- Two stools hold a fan off the floor of its housing in an air shower; 600 a year.
- Datum: the housing's floor sheet under the middle of the stool. Sizes in mm.
- On top sit two rubber mounts, 25 across, at x -45 and +45. Their undersides are at z 53.8.
- Each mount has an M6 stud pointing down, 10 long, and is screwed in from above. The fitter should not have to hold anything underneath.
- The fan weighs about 20 kg (estimate) and rests on four mounts, so one stool carries about 100 N. It runs at 2750 rpm.
- The whole cabin is lifted by crane with the fan in it.
- Air here is room air that has passed only a coarse filter.

Rubber mounts only work on something stiffer than themselves, and these stand nearly 54 mm above the floor. A top-hat section gives each mount a level seat between two upright webs, and its brims spread the load and take spot welds to the floor sheet.

It is laser cut and folded from 1.5 mm DC01, then powder coated after welding. The crown is 60 wide, so the webs stand 16 mm outside the mount's edge on each side.

The studs come from above and nothing is to be held below, so the crown has two 8.7 mm holes, 90 apart, for pressed-in M6 nuts. Under the crown 52 mm is free, far more than the 10 mm studs need.

At 150 long the stool runs 30 mm past the middle of each hole. About 100 N is little for this section; the height and the mounts set its shape.

The part in CadQuery (millimetres):

```python
"""Fan stool."""

import cadquery as cq

BASE = 25
T = 1.2
T_FLOOR = 1.5
HAT_CROWN = 60
BRIM = 15
CLINCH_NUTS = {4: (5.4, 7.9, 2), 5: (6.4, 8.7, 2), 6: (8.7, 11, 4)}  # shank, body, height
STOOL_TOP = 80
MOUNT_X = (135, 225)
CRADLE = (150, 600)


def hat_bar(length, crown, height, t=T):
    """A top-hat section along x, its brims on z = 0."""
    outer = crown / 2
    half = outer - t
    edge = outer + BRIM
    bar = (
        cq.Workplane("YZ")
        .polyline([
            (-edge, 0), (-half, 0), (-half, height - t), (half, height - t), (half, 0), (edge, 0),
            (edge, t), (outer, t), (outer, height), (-outer, height), (-outer, t), (-edge, t),
        ])
        .close()
        .extrude(length / 2, both=True)
    )
    # inside of the bends
    bar = (
        bar.edges("|X")
        .filter(lambda e: abs(e.Center().y) < outer + t and t / 2 < e.Center().z < height - t / 2)
        .fillet(t)
    )
    # outside of the bends
    return (
        bar.edges("|X")
        .filter(lambda e: abs(e.Center().y) < outer + t and not t / 2 < e.Center().z < height - t / 2)
        .fillet(2 * t)
    )


result = (
    hat_bar(CRADLE[0], HAT_CROWN, STOOL_TOP - BASE - T, T_FLOOR)
    .faces(">Z")
    .workplane(origin=(0, 0, 0))
    .pushPoints([(x - sum(MOUNT_X) / 2, 0) for x in MOUNT_X])
    .hole(CLINCH_NUTS[6][0], 4)
)
```
